Forty small dampers a year each need a piston that slides in an 8 mm aluminium bore filled with silicone oil and lets the oil pass slowly both ways. It rides on a 3 mm rod between two E-clips, 4.5 mm across, whose inner faces are 1.5 mm apart. On one side a spring with an inside diameter of 6.7 mm presses on it with up to 3.4 N.

The clips set the thickness at 1.5 mm, and the rod sets the bore at 3.1 mm. The outside is 7.85 mm, which leaves 0.075 mm all round: free to slide, yet narrow enough that the drilled holes do much of the metering.

Those two holes are 0.8 mm across and have only a small ring to sit in. The clip covers everything out to a radius of 2.25 mm, and the spring begins at 3.35 mm. On a radius of 2.7 mm they reach from 2.3 to 3.1 mm, so neither part covers them. Their size is the easiest thing to change if tests ask for softer or firmer damping.

Acetal slides on aluminium without scoring it, and 3.4 N is a trifle for it. The piston is turned from rod, and a jig places the holes.

CAD program (CadQuery, mm):

```python
"""Damper piston."""

import cadquery as cq

BURR = 0.1

PISTON, PISTON_BORE, PISTON_HOLE_D, PISTON_HOLE_R = (7.85, 1.5), 3.1, 0.8, 2.7

diameter, thickness = PISTON

result = (
    cq.Workplane("XY")
    .circle(diameter / 2)
    .circle(PISTON_BORE / 2)
    .extrude(thickness)
    .edges("%CIRCLE")
    .chamfer(BURR)
    .faces(">Z")
    .workplane(origin=(0, 0, 0))
    .polarArray(PISTON_HOLE_R, 90, 360, 2)
    .hole(PISTON_HOLE_D)
)
```
